Your piece joins a rubber tail to the drive shaft of a rolling cat toy. The tail is moulded over it.

x is measured forward from the body's rear end, on the shaft's axis.
- Shaft: steel hexagon, 4 mm across flats, x = 1 to 7.1. A fixed gearbox face is at 7.3.
- Body: a domed 2 mm rear wall with a 9.6 mm hole, its inner face at x = 2.4 by the hole. Behind it there is room 13.2 mm across to x = 4.6, then 10.2 across. The body is closed round your piece in two halves.
- Tail: 9.8 mm round. Its centre line leaves the axis at x = −4 and is 2.3 mm off at −9.7, 7.7 off at −14 and 17.5 off at −17.

It carries up to 0.21 N m and a 70 N pull straight back on the tail. It must not leave the shaft, and must survive falls.

The pull is the hard case, because the tail bends away from the axis. A flat arm follows the tail's first bend to about 15 mm off the axis. The pull enters at its outer hole, 12.5 mm off, so 70 N gives 875 N mm at the root, where the section is 7.4 x 4 mm with rounded edges: 875 / 34.7 + 70 / 29 = 28 MPa. Unfilled PA6 takes that, and in a fall the arm bends and does not snap. Two 2.4 mm holes let the rubber key through, and a cone blends the arm into the barrel.

The 9 mm barrel runs in the 9.6 mm hole. Its hexagon is 0.08 mm under the shaft's, for a press fit with no pin. A 12.6 mm flange sits behind the rear wall, so a hard pull cannot draw the hub off. Its rear face is coned to follow the dome.

The mould parts on the plane of the arm, and one slide cores the hexagon.

The model, in CadQuery:

```python
"""Tail hub."""

import math
import cadquery as cq

LEAD_IN = 0.3
SHAFT_X0 = 1
HEX_AF = 4
TAIL = [(-4, 0, 9.8), (-9.7, 2.3, 9.8), (-14, 7.7, 9.8), (-17, 17.5, 9.8), (-17, 28, 9.7), (-13, 41, 9.4), (-5.7, 51.6, 8.9), (5, 59, 8.4), (20, 61.8, 8.1), (37, 59.3, 8),
        (55, 52, 7.3), (73, 44, 6.3), (92, 37, 5.4), (110, 34.3, 4.6), (122, 36.6, 4), (129, 43.5, 3.2), (127.3, 53.7, 2.4), (118, 64.7, 2), (105, 72.2, 1.8), (93, 76, 1.7)]
TAIL_ROOT_X = -0.1
TAIL_TIP_ANGLE = 15
HUB_D, HUB_X1, HUB_GRIP, HUB_FLANGE_D, HUB_FLANGE_XS, HUB_FLANGE_CONE = 9, 7, 0.08, 12.6, (2.8, 4.4), 0.35
BLADE_WS, BLADE_T, BLADE_EDGE, KEY_HOLE_D = (7.4, 7.4, 7.4, 7, 6.4, 5.6), 4, 0.8, 2.4  # a width for each of the first six sections of the tail
TAIL_PARAMS = [math.fsum(math.dist(a[:2], b[:2]) for a, b in zip(TAIL[:i], TAIL[1:i + 1])) for i in range(len(TAIL))]  # chord lengths from the root
TAIL_TIP_WAY = cq.Vector(-math.cos(math.radians(TAIL_TIP_ANGLE)), -math.sin(math.radians(TAIL_TIP_ANGLE)))
TAIL_LINE = cq.Edge.makeSpline([cq.Vector(x, -u) for x, u, _ in TAIL], tangents=[cq.Vector(-1, 0), TAIL_TIP_WAY], parameters=TAIL_PARAMS, scale=False)


def tail_sections():
    """The tail's sections from the root, at its stations and halfway between them: place, heading."""
    spans = [TAIL_LINE.trim(a, b) for a, b in zip(TAIL_PARAMS, TAIL_PARAMS[1:])]
    return [(span.positionAt(t), span.tangentAt(t)) for span in spans for t in (0, 0.5)]


def hub_blade():
    """The tapered arm that carries the torque into the tail's first bend; rubber flows through its holes."""
    root = TAIL_ROOT_X + 1
    sections = [(p, way, width) for (p, way), width in zip(tail_sections(), BLADE_WS)]
    start = sections[0][1]
    tip, heading, tip_w = sections[-1]
    sides = [[p + cq.Vector(-way.y, way.x) * (side * width / 2) for p, way, width in sections] for side in (1, -1)]
    blade = (
        cq.Workplane("XY")
        .moveTo(root, -BLADE_WS[0] / 2)
        .lineTo(sides[0][0].x, sides[0][0].y)
        .spline(sides[0], tangents=[start, heading], scale=False)
        .threePointArc(tip + heading * (tip_w / 2), sides[1][-1])
        .spline(sides[1][::-1], tangents=[heading * -1, start * -1], scale=False)
        .lineTo(root, BLADE_WS[0] / 2)
        .close()
        .extrude(BLADE_T / 2, both=True)
        .faces("|Z").edges("not >X").fillet(BLADE_EDGE)
    )
    holes = cq.Workplane("XY").pushPoints([p for p, _, _ in sections[3::2]]).circle(KEY_HOLE_D / 2).extrude(BLADE_T, both=True)
    # a cone blends the arm into the barrel
    cone = cq.Solid.makeCone(HUB_D / 2, BLADE_T / 2 - LEAD_IN, (HUB_D - BLADE_T) / 2, cq.Vector(TAIL_ROOT_X, 0, 0), cq.Vector(-1, 0, 0))
    return blade.cut(holes).union(cq.Workplane(obj=cone))


def hub_barrel():
    """Its flange runs behind the shells' rear wall, which so takes a pull on the tail."""
    r, rim, (back, front) = HUB_D / 2, HUB_FLANGE_D / 2, HUB_FLANGE_XS
    return (
        cq.Workplane("XY")
        .polyline([(TAIL_ROOT_X, 0), (HUB_X1, 0), (HUB_X1, r), (front, r), (front, rim), (back, rim), (back - HUB_FLANGE_CONE, r), (TAIL_ROOT_X, r)])
        .close()
        .revolve(360, (0, 0, 0), (1, 0, 0))
    )


def hub_socket():
    """The hexagon that is pressed on the output shaft, with its lead-in."""
    socket = (
        cq.Workplane("YZ")
        .workplane(offset=SHAFT_X0)
        .polygon(6, (HEX_AF - HUB_GRIP) / math.cos(math.pi / 6))
        .extrude(HUB_X1 - SHAFT_X0)
    )
    lead_in = cq.Solid.makeCone(HEX_AF / 2 + 2 * LEAD_IN, HEX_AF / 2 - LEAD_IN, 3 * LEAD_IN, cq.Vector(HUB_X1, 0, 0), cq.Vector(-1, 0, 0))
    return socket.union(cq.Workplane(obj=lead_in))


def make_tail_hub():
    return hub_blade().union(hub_barrel()).cut(hub_socket())


result = make_tail_hub()
```
